The underside of our gripper has an opening where the wedge can be seen between the jaws. Close it to IP40, so that no 1 mm wire gets in.

Datum is the middle of the body's jaw-side face, with x along the jaw travel. Across the middle runs a slot 4.1 mm wide and 21.6 mm long in y. Openings in the jaws' undersides reach out to x ±8.9 mm when the jaws are open. Shut, each jaw has a step at x ±10 mm; inside it the jaw lies 0.2 mm behind the body's face. The wedge comes within 0.25 mm of that face. The face is flat only out to y ±11 mm, where a 45° bevel begins.

Fingers may pass across at 1.5 mm from the face, so everything, fasteners included, stays below that. M2 threads, 4.5 mm deep, wait at x ±4.5, y ±9 mm. No load beyond handling. Quantity: 2,000 a year.

A flat plate is enough, since nothing presses on it. I cut it by laser from 1 mm DC01 sheet, which needs no tool, then drill and countersink it in a jig and blacken it against rust.

Its length is 19 mm. The ends at x ±9.5 cover the jaws' openings when open, and stay 0.5 mm from the jaws' steps when shut. The 24 mm width reaches 1.2 mm past the long slot at each end. Only the first 0.2 mm of that rests on the face, and the last 1 mm stands out over the bevel; the slot is still closed, since the plate lies on metal all round its end. The corners are cut off by 4 mm.

The four holes are 2.4 mm, with 3.8 mm countersinks for M2 screws. The heads' rims stand 0.3 mm above the plate, so the highest point is 1.3 mm from the body and a passing finger clears it by 0.2 mm. The inner side is flat, which keeps the wedge's 0.25 mm free.

The part in build123d (millimetres):

```python
"""Guard plate, drawn with its outer side up: z = 0 is the body's jaw-side face, and z points away from the body."""

from build123d import *

PLATE_LENGTH, PLATE_WIDTH, PLATE_THICK, PLATE_CORNER = 19, 24, 1, 4
PLATE_SCREW_X, PLATE_SCREW_Y = 4.5, 9  # over the body's M2 threads
M2_CLEAR = 2.4
PLATE_SINK_D = 3.8


def corners(x, y):
    return [(-x, -y), (x, -y), (x, y), (-x, y)]


with BuildPart() as plate:
    with BuildSketch() as blank:
        Rectangle(PLATE_LENGTH, PLATE_WIDTH)
        chamfer(blank.vertices(), PLATE_CORNER)
    extrude(amount=PLATE_THICK)
    with Locations(Plane.XY.offset(PLATE_THICK)):
        with Locations(*corners(PLATE_SCREW_X, PLATE_SCREW_Y)):
            CounterSinkHole(M2_CLEAR / 2, PLATE_SINK_D / 2, PLATE_THICK, 90)

result = plate.part
```
